Here is the joint between two crossed linear modules. It sits on the lower carriage and holds the upper beam square across it.

Datum: centre of the lower carriage's top. M4 threads lie at ±28 along the upper beam and ±30 across it, 9 mm deep. A groove 26 mm wide and 1 mm deep runs across, in line with the lower travel. The upper beam is 30 mm wide. Each flank has a slot for M4 screws, 6 mm above its underside, with nuts 20 mm apart, three a side.

Two belt screws under the joint, at ±9 along and +30 across, must stay reachable. Their 5.5 mm heads, and those of a like pair at -30, stand 0.8 mm above the groove's floor and slide 1.5 mm either way along it. The upper carriage passes 15 mm above the beam's underside. The joint takes 4.4 N m from a load of 33 N, 133 mm out on the upper beam. Keep it low: the total height is tight. 300 a year.

Height is tight, so the beam is held by its flanks and only a thin floor lies beneath it. The floor is 4 mm. At 4.4 N m, two screws on each side, 56 mm apart, see 4.4/(2 x 0.056) = 39 N each, which is little for M4.

Two cheeks, 3 mm thick and 63 mm long, rise to 14.5 mm, 4.5 mm below the passing carriage. Six 4.5 mm holes at height 10 meet the beam's slots. The gap between the cheeks is 30.06 mm: the beam drops in, and the screws draw the cheeks onto it. Extruded beams vary, so the gap is milled to suit each lot.

For squareness, a key 25.96 mm wide, 50 long and 0.9 deep sits in the carriage's groove, pushed to one flank. The saddle can come off for service and return square. Two 6 mm holes reach the belt screws. It is milled from 6061 flat bar and its cheeks drilled in a jig.

The model, in build123d:

```python
"""Saddle. It lies on the lower carriage; the upper beam runs along x between its cheeks.

With its four screws out, the upper module lifts off whole, to change the lower belt or set the lower eccentrics."""

from build123d import *

CLEAR = {3: 3.4, 4: 4.5}
LEAD_IN = 0.4
BEAM_W = 30
BEAM_Z0 = 1
SLOT_Z = 7
TOOL_M4 = (30, 56)
CLAMP_X = 30
CLAMP_Y = 9
SADDLE_L, SADDLE_W, SADDLE_T, SADDLE_H, SADDLE_GAP, SADDLE_R = 63, 68, 4, 14.5, BEAM_W + 0.06, 1.5  # the gap is milled to suit each lot of beams
SADDLE_KEY = (25.96, 50, 0.9)  # pushed to one flank of the carriage's groove, it squares the axes each time it goes back
SADDLE_ACCESS_D = 6  # over the rear clamp's screws, for tensioning the lower belt
SADDLE_PITCH, SADDLE_HOLE_Z, CHEEK_T = 20, SADDLE_T + SLOT_Z - BEAM_Z0, 3
LOW = (Align.CENTER, Align.CENTER, Align.MIN)


def facing(origin, normal, x=None):
    """A place whose z is the normal."""
    return Plane(origin, x_dir=x or ((0, 1, 0) if normal[0] else (1, 0, 0)), z_dir=normal).location


with BuildPart() as saddle:
    with BuildSketch():
        RectangleRounded(SADDLE_L, SADDLE_W, SADDLE_R)
        with GridLocations(TOOL_M4[1], 2 * TOOL_M4[0], 2, 2):
            Circle(CLEAR[4] / 2, mode=Mode.SUBTRACT)
        with Locations((0, CLAMP_X)), GridLocations(2 * CLAMP_Y, 0, 2, 1):
            Circle(SADDLE_ACCESS_D / 2, mode=Mode.SUBTRACT)
    extrude(amount=SADDLE_T)
    Box(SADDLE_L, BEAM_W + 2 * CHEEK_T, SADDLE_H, align=LOW)
    with Locations((0, 0, SADDLE_T)):
        Box(SADDLE_L, SADDLE_GAP, SADDLE_H, align=LOW, mode=Mode.SUBTRACT)
    chamfer(saddle.edges().filter_by(Axis.X).group_by(Axis.Z)[-1], LEAD_IN)
    with BuildSketch():
        RectangleRounded(*SADDLE_KEY[:2], SADDLE_R)
    extrude(amount=-SADDLE_KEY[2])
    with Locations(facing((0, 0, SADDLE_HOLE_Z), (0, 1, 0))), GridLocations(SADDLE_PITCH, 0, 3, 1):
        Hole(CLEAR[4] / 2)

result = saddle.part
```
